A six-rotor drone needs 18,000 arms a year, each holding one motor and keeping the frame's two plates 37.5 mm apart. From the upper plate's outer edge, at its underside, M2.5 screws enter from above at 6 mm inboard, ±11.5 mm, and 25.5 mm inboard, ±8 mm; two enter from below at 7.3 mm inboard, ±10.5 mm. The 28 mm motor stands 165 mm outboard, 1 mm below that underside, on four M3 x 8 screws 16 and 19 mm apart that reach 3 mm into it; its 6 mm clip turns just below its face. It lifts 9 N. A speed controller, 25 mm wide and 54 mm long, is tied underneath; its soldered supply leads run inboard along the middle and must stay in place when the arm is lifted off, and three motor leads come down to it. Without landing gear, the frame must stand on its arms with 10 mm free below the lower plate, whose underside is 39.1 mm down.

Lift, spacing, cable ways and a bench foot in one piece call for a moulding, in PA6-GF30 for stiffness.

- **Beam:** 9 N at 165 mm is 1,485 N mm. Two 3 mm rails and a 2.5 mm spine, 10.5 mm deep, give about 156 mm³, so about 10 MPa. Diagonals tie them together, and the motor leads pass through the openings.
- **Root:** two posts reach the lower plate. The arch between them is open below, so the arm lifts off over its soldered leads. Pockets core out the thick root against sinks.
- **Motor pad:** 40 mm across and 5 mm thick, so an M3 x 8 screw reaches 3 mm into the motor. A 9 mm centre hole clears the clip.
- **Foot:** it ends 54 mm down, 15 mm below the lower plate. Notches let the motor screws pass. The pad has vents on three sides only: under a fourth, outboard, the foot's outer bar would end in the opening and join nothing, and the 4 mm inner bar would carry the foot alone. Without it the outer bar meets the pad over its full 4 x 6 mm.
- **Mould:** the truss opens upward with 0.6° of draft; slides form the foot's windows from both sides. Brass inserts take the six plate screws.

The model, in CadQuery:

```python
"""Arm."""

import cadquery as cq
from math import copysign, cos, radians, sin, sqrt, tan

MOTOR_R = 275
POST_H = 37.5
PLATE_R = 110
TOP_SCREWS = [(x, s * y) for x, y in ((-6, 11.5), (-25.5, 8)) for s in (1, -1)]  # from the upper plate's outer edge
POST_SCREWS = [(-7.3, 10.5), (-7.3, -10.5)]
M3_CLEAR = 3.4
M25_INSERT = 3.5
INSERT_L = 5
DRAFT, RIB_DRAFT = 1, 0.6
ARM_L = MOTOR_R - PLATE_R
PAD_R, PAD_TOP, PAD_UNDER = 20, -1, -6  # an M3 x 8 ends flush with the motor's floor
BEAM_TOP, BEAM_UNDER, BILGE_R = -0.5, -11, 3.2
ROOT_END, ROOT_HALF, POST_CORE = -32, 13, 17.5
FLANK = [(-12, 16.8), (68, 12), (ARM_L - 3, 19.4)]  # three points of each side's arc
ARM_SIDE = [(-34, 0), (-34, PAD_UNDER - 0.3), (-11.6, PAD_UNDER - 0.3, 14), (-11, -POST_H), (-3.6, -POST_H), (-3.1, BEAM_UNDER, 20),
            (147, BEAM_UNDER), (151, PAD_UNDER), (190, PAD_UNDER), (190, PAD_TOP), (144, PAD_TOP), (135, 1, 20), (100, BEAM_TOP, 200),
            (35, BEAM_TOP, 200), (0.4, 1.3), (0.3, 0)]
ROOT_POCKETS = [(-26.8, 0, 5, 7, 4)] + [(x, s * y, *size) for x, y, *size in ((-1.3, 10.8, 2.4, 5.6, 16), (-11.2, 9.6, 3.4, 2.6, 11.5), (-18.2, 9.6, 7, 2.6, 4.5))
                                        for s in (1, -1)]  # x, y, length, width, depth; against sinks in the solid root
RAIL_W, RIB_W = 3, 2.5
TRUSS_FIRST, TRUSS_PITCH, TRUSS_BAYS, TRUSS_SLOPE = 21, 29.5, 4, 0.85
FOOT_T = 6  # 8 would leave voids where its bars meet
FOOT = [(145.5, -8), (146, -54, 4), (161.7, -54, 4), (179.6, -5.5), (150, -5.5)]
FOOT_WINDOWS = [[(149.5, -10, 3), (149.7, -28.5, 2.5), (169, -23, 2.5), (175.2, PAD_UNDER), (152, PAD_UNDER)],
                [(149.8, -32.4, 2.5), (150, -50, 2.5), (159, -50, 2.5), (167.2, -27.5, 2.5)]]
MOTOR_HOLES = [(9.5, 45), (8, 135), (9.5, 225), (8, 315)]  # radius, angle: the 16 x 19 M3 motor pattern

FLANK_ARC = cq.Edge.makeThreePointArc(*[cq.Vector(x, y, 0) for x, y in FLANK])
FLANK_CENTER, FLANK_R = FLANK_ARC.arcCenter(), FLANK_ARC.radius()


def polar(r, angle):
    return r * cos(radians(angle)), r * sin(radians(angle))


def level(z):
    return cq.Plane.XY(origin=(0, 0, z))


def outline(points, plane="XY"):
    """A polygon; a third number rounds that corner."""
    corners = [cq.Vector(p[0], p[1], 0) for p in points]
    face = cq.Face.makeFromWires(cq.Wire.makePolygon(corners, close=True))
    for x, y, r in [p for p in points if len(p) == 3]:
        corner = min(face.Vertices(), key=lambda v: (v.Center() - cq.Vector(x, y, 0)).Length)
        face = face.fillet2D(r, [corner])
    sketch = cq.Workplane(plane)
    return sketch.newObject([face.outerWire().moved(cq.Location(sketch.plane))]).toPending()


def rounded(w, h, r, plane="XY", at=(0, 0)):
    x, y = at
    return outline([(x - w / 2, y - h / 2, r), (x + w / 2, y - h / 2, r), (x + w / 2, y + h / 2, r), (x - w / 2, y + h / 2, r)], plane)


def drafted(sketch, height, angle):
    """A level sketch drawn up or down, narrowing; it has its drawn size at z = 0."""
    slope = copysign(tan(radians(angle)), height)
    return sketch.offset2D(-sketch.plane.origin.z * slope).extrude(height, taper=angle)


def flank(x):
    """Half the arm's width."""
    return FLANK_CENTER.y - sqrt(FLANK_R ** 2 - (x - FLANK_CENTER.x) ** 2)


def flanked(height, angle):
    """The arm between its flanks, drawn up or down from the pad's underside, narrowing."""
    start, end = FLANK[0][0], FLANK[2][0]
    body = drafted(rounded(end - start, 60, 2, level(PAD_UNDER), ((start + end) / 2, 0)), height, angle)
    slope = copysign(tan(radians(angle)), height)
    for s in (1, -1):
        body = body.cut(cq.Solid.makeCone(
            FLANK_R + PAD_UNDER * slope, FLANK_R + (PAD_UNDER + height) * slope, abs(height),
            cq.Vector(FLANK_CENTER.x, s * FLANK_CENTER.y, PAD_UNDER), cq.Vector(0, 0, copysign(1, height))))
    return body


def between_flanks(inset, z):
    (x0, y0), (x1, y1), (x2, y2) = [(x, y - inset) for x, y in FLANK]
    return (
        cq.Workplane(level(z))
        .moveTo(x0, y0)
        .threePointArc((x1, y1), (x2, y2))
        .lineTo(x2, -y2)
        .threePointArc((x1, -y1), (x0, -y0))
        .close()
        .val()
    )


def truss_cells():
    """The openings on one side of the spine: triangles under each pair of diagonals, trapezoids between them."""
    spine, web = RIB_W / 2, RIB_W * sqrt(1 + TRUSS_SLOPE ** 2)
    nodes = [TRUSS_FIRST + k * TRUSS_PITCH for k in range(TRUSS_BAYS + 1)]
    edge = lambda x: flank(x) - RAIL_W
    run = lambda x: (edge(x) - spine) * TRUSS_SLOPE
    on_rail = lambda x: (x, edge(x), 0.9)
    on_spine = lambda x: (x, spine, 0.9)
    first, last = nodes[0], nodes[-1]
    cells = [[on_spine(2.2), on_spine(first - run(first) - web), on_rail(first - web), on_rail(2.2)],
             [on_spine(last - run(last)), on_spine(last + 5.5), on_rail(last + 10), on_rail(last)]]
    for a, b in zip(nodes, nodes[1:]):
        cells.append([on_spine(a - run(a)), on_spine(a + run(a)), on_rail(a)])
        cells.append([on_spine(a + run(a) + web), on_spine(b - run(b) - web), on_rail(b - web), on_rail(a + web)])
    return cells


def arm_openings():
    """All that opens upward: truss, root window, pad vents and screw holes."""
    top = level(2)
    openings = cq.Workplane()
    for cell in truss_cells():
        openings = openings.union(drafted(outline(cell, top), BEAM_UNDER - 10, RIB_DRAFT))
    openings = openings.mirror("XZ", union=True)
    sections = [between_flanks(inset, z) for inset, z in ((0, 3), (0.5, -4.5), (4.8, -9), (4.95, -21))]
    openings = openings.intersect(cq.Workplane(obj=cq.Solid.makeLoft(sections, True)))
    openings = openings.union(drafted(rounded(20, 12.4, 2.5, top, (-12, 0)), -21, RIB_DRAFT))
    for angle in (90, 180, 270):  # none outboard, where the foot's outer bar meets the pad
        plane = cq.Plane((ARM_L, 0, 2), (*polar(1, angle), 0), (0, 0, 1))
        openings = openings.union(drafted(outline([(6.5, 0, 2.5), (17, -9.5, 3), (17, 9.5, 3)], plane), PAD_UNDER - 2, DRAFT))
    slope = tan(radians(DRAFT))
    openings = openings.union(cq.Workplane(obj=cq.Solid.makeCone(
        4.5 + PAD_UNDER * slope, 4.5 + 2 * slope, 2 - PAD_UNDER, cq.Vector(ARM_L, 0, PAD_UNDER))))
    screws = (
        cq.Workplane("XY", origin=(ARM_L, 0, 2))
        .pushPoints([polar(*hole) for hole in MOTOR_HOLES])
        .circle(M3_CLEAR / 2)
        .extrude(PAD_UNDER - 2)
    )
    return openings.union(screws)


def foot_windows(reach):
    """Both windows of the stub foot, from its middle plane out to -y."""
    windows = cq.Workplane()
    for window in FOOT_WINDOWS:
        windows = windows.union(outline(window, "XZ").extrude(reach, taper=-RIB_DRAFT))
    return windows.intersect(cq.Workplane("XY", origin=(ARM_L, 0, PAD_UNDER)).rect(100, 100).extrude(-60))


def cable_arch():
    """The passage between the root posts."""
    return outline([(-6.8, -40), (6.8, -40), (6.4, -12, 6), (-6.4, -12, 6)], cq.Plane.YZ(origin=(-30, 0, 0))).extrude(50)


def root_pockets():
    """They core out the root, under the top plate."""
    pockets = cq.Workplane()
    for x, y, length, width, depth in ROOT_POCKETS:
        pockets = pockets.union(drafted(rounded(length, width, 1, level(2), (x, y)), -2 - depth, RIB_DRAFT))
    return pockets


def on_bilge(edge):
    c = edge.Center()
    return abs(c.y) > 10 and -4 < c.x < 140 and -POST_H + 1 < c.z < BEAM_UNDER + 0.1


# the root's inner corners lie within the flanks
root = [(-8, -ROOT_HALF, 2), (-8, ROOT_HALF, 2), (ROOT_END, ROOT_HALF, 6), (ROOT_END, -ROOT_HALF, 6)]
pad = cq.Solid.makeCone(PAD_R, PAD_R - 8 * tan(radians(DRAFT)), 8, cq.Vector(ARM_L, 0, PAD_UNDER))
arm = (
    flanked(8, DRAFT)
    .union(flanked(-POST_H, RIB_DRAFT))
    .union(drafted(outline(root, level(PAD_UNDER)), 8, DRAFT))
    .union(drafted(outline(root, level(PAD_UNDER)), -POST_H, RIB_DRAFT))
    .union(cq.Workplane(obj=pad))
    .intersect(outline(ARM_SIDE, "XZ").extrude(30, both=True))
)
arm = arm.edges().filter(on_bilge).fillet(BILGE_R)
arm = arm.cut(cable_arch()).cut(arm_openings()).cut(root_pockets())

foot = (
    outline(FOOT, "XZ")
    .extrude(FOOT_T, both=True)
    .intersect(rounded(50, FOOT_T, 1, level(PAD_UNDER), (ARM_L - 2, 0)).extrude(-50, taper=RIB_DRAFT))
)
for hole in MOTOR_HOLES:  # notches that let the motor screws pass
    x, y = polar(*hole)
    foot = foot.cut(cq.Solid.makeCone(3.6, 3.1, 50, cq.Vector(ARM_L + x, y, PAD_UNDER - 50)))
windows = foot_windows(PAD_R + 2)
arm = arm.union(foot).cut(windows).cut(windows.mirror("XZ"))

# the insert holes run on, to core the posts out
arm = arm.cut(cq.Workplane("XY").pushPoints(TOP_SCREWS[:2]).circle(M25_INSERT / 2).extrude(-POST_CORE, taper=RIB_DRAFT))
arm = arm.cut(cq.Workplane(level(-POST_H)).pushPoints(POST_SCREWS).circle(M25_INSERT / 2).extrude(POST_CORE, taper=RIB_DRAFT))
arm = arm.cut(cq.Workplane("XY").pushPoints(TOP_SCREWS[2:]).circle(M25_INSERT / 2).extrude(-INSERT_L - 0.3))

result = arm
```
